Soft bags and wide cases on our luggage trolley mustn't touch the tyres. We need something that keeps them off, fixed to the frame. From the middle of the axle, x forward and z up:

- The frame's uprights are 15.9 mm steel tubes at x = 0, 125 mm either side of the middle.
- The tyres have a radius of 69 mm and lie between 138 and 174 mm from the middle.
- Cases rest at z = 91, so ahead of the uprights nothing should stand noticeably above that.
- Between the uprights, the load platform's rear ends reach back to x = -22 with their tops at z = 87. The folded handle hangs behind, with its front faces at about x = -22.

The whole cart must stay within 400 mm wide. Contact is light: bags leaning, and a case's edge now and then. It gets rained on. We build 100,000 carts a year.

Light contact over two wheels needs an outline, not a cover, so one 5 mm steel wire does both sides. It is formed from coil, welded to the uprights and coated with them.

The wire starts on the outer side of one upright, splays out 18 degrees, loops over the wheel and returns behind both uprights to the other side. Four crossings give four welds. The outer runs are 178 mm from the middle, past the tyres' outer faces, which makes 361 mm overall.

With the rear run centred at z = 90.5, its underside clears the platform's ends by 1 mm, and its back at x = -13 clears the handle. The loops droop 2 degrees, which brings their front tops down to the cases' level at 91 mm. They still pass more than 16 mm above the tyres. The tightest bend has a 5 mm inside radius, one wire diameter.

The part in CadQuery (millimetres):

```python
"""Guard. x and y run from the middle of the axle, but z from the middle of the rear run, 90.5 mm above the axle."""

from math import cos, radians, sin, tan
import cadquery as cq

TUBE = 15.875
ROD = 5
FRAME_Y = 125
GUARD_Y = 178
GUARD_NOSE = 51
GUARD_LOOP = 14
GUARD_BEND = 7.5
GUARD_SPLAY = 18
GUARD_DROOP = 2  # the loops fall to the level that cases rest at, so that a wide case bears next to their welds
GUARD_OFF = (TUBE + ROD) / 2  # it lies against the uprights


def mirrored(plane, corners, radii):
    """A bent centre line through the corners of the near side, and back through those of the far side."""
    points = [cq.Vector(x, y) for x, y in corners + [(x, -y) for x, y in corners[::-1]]]
    line = cq.Workplane(plane).moveTo(points[0].x, points[0].y)
    for before, corner, after, radius in zip(points, points[1:], points[2:], radii + radii[::-1]):
        back = (before - corner).normalized()
        ahead = (after - corner).normalized()
        setback = radius / tan(back.getAngle(ahead) / 2)
        start = corner + back * setback
        end = corner + ahead * setback
        line = line.lineTo(start.x, start.y).tangentArcPoint((end.x, end.y), relative=False)
    return line.lineTo(points[-1].x, points[-1].y).wire()


def guard_path():
    """From the outer side of an upright in a loop over the wheel, and on behind both uprights."""
    splay = radians(GUARD_SPLAY)
    droop = radians(GUARD_DROOP)
    out = cq.Vector(cos(splay), -sin(splay))
    weld = cq.Vector(0, -FRAME_Y) + cq.Vector(-sin(splay), -cos(splay)) * GUARD_OFF
    first = weld - out * 2
    nose = weld + out * ((GUARD_NOSE - weld.x) / out.x)
    corners = [(first.x, first.y), (nose.x, nose.y), (GUARD_NOSE, -GUARD_Y), (-GUARD_OFF, -GUARD_Y)]
    plane = cq.Plane(
        origin=(-GUARD_OFF, 0, 0),
        xDir=(cos(droop), 0, -sin(droop)),
        normal=(sin(droop), 0, cos(droop)),
    )
    return mirrored(plane, [((x + GUARD_OFF) / cos(droop), y) for x, y in corners], [GUARD_LOOP, GUARD_LOOP, GUARD_BEND])


path = guard_path()
d = ROD

result = (
    cq.Workplane(cq.Plane(origin=path.val().startPoint(), normal=path.val().tangentAt(0)))
    .circle(d / 2)
    .sweep(path)
)
```
